To keep its zero steady, a pressure sensor is held at 45 °C in a room of 15-40 °C, and this part spreads the heat of a 6 W foil heater evenly round it. The sensor capsule, 52 mm across, stands on the part, and its circuit board and leads reach 45 mm above that seat; below the seat a 12.7 mm tube leaves on the axis, with 13 mm of it free for a bond that warms it. The heater, 36 x 196 mm and 0.3 mm thick, wraps the outside within an insulating sleeve of 68.6 mm bore, while a flat cap closes the top with three M2.5 screws, 31 mm from the axis at 0°, 120° and 240°, and a temperature probe 2 mm thick goes 14 mm deep at 180° on the same circle. The yearly number is 1,000.

Even temperature calls for a thick, conductive cup. I turn it from aluminium 6061-T6 bar, then drill and tap it in a jig.

The outside is 68 mm, which with the heater just fills the insulation. The bore is 56 mm and leaves 2 mm round the capsule. The 6 mm wall between them is wide enough for the M2.5 threads, with 1.75 mm of metal on each side, and for the probe's 2.1 mm hole, which measures the wall itself. Even if all 6 W entered at one end, the wall would differ by only 6 x 0.049 / (167 x 0.00117) = 1.5 K along its 49 mm.

The capsule stands on a 3 mm floor. Below it a neck 24 mm across runs 8 mm down the tube. Its 12.8 mm bore leaves 0.05 mm all round for conductive epoxy, over 11 mm with the floor. The heat that the tube carries off then comes mostly from the shell and not from the capsule.

The model, in CadQuery:

```python
"""Thermal shell; z = 0 is the underside of its floor, 3 mm below the capsule's seat."""

from math import cos, radians, sin
import cadquery as cq

NECK_FIT = 12.8
SHELL_D, SHELL_BORE, SHELL_FLOOR, SHELL_H = 68, 56, 3, 49
NECK_D = 24
NECK_H = 8
CAP_TAP = 7.5
CAP_DRILL = 9.5
RIM_R = (SHELL_D + SHELL_BORE) / 4
PROBE_L = 14
PROBE_HOLE = 2.1


def polar(r, angle):
    return r * cos(radians(angle)), r * sin(radians(angle))


CAP_HOLES = [polar(RIM_R, a) for a in (0, 120, 240)]


def turned(*profile):
    """Body of revolution from its (diameter, z) corners."""
    return (
        cq.Workplane("XZ")
        .polyline([(d / 2, z) for d, z in profile])
        .close()
        .revolve(360, (0, 0, 0), (0, 1, 0))
    )


shell = (
    turned((NECK_FIT, -NECK_H), (NECK_D, -NECK_H), (NECK_D, 0), (SHELL_D, 0), (SHELL_D, SHELL_H),
           (SHELL_BORE, SHELL_H), (SHELL_BORE, SHELL_FLOOR), (NECK_FIT, SHELL_FLOOR))
    .faces(">Z")
    .workplane(origin=(0, 0, SHELL_H))
    .pushPoints(CAP_HOLES)
    .hole(2.5, CAP_TAP)
    .pushPoints(CAP_HOLES)
    .hole(2.05, CAP_DRILL)
    .pushPoints([(-RIM_R, 0)])
    .hole(PROBE_HOLE, PROBE_L)
)

result = shell
```
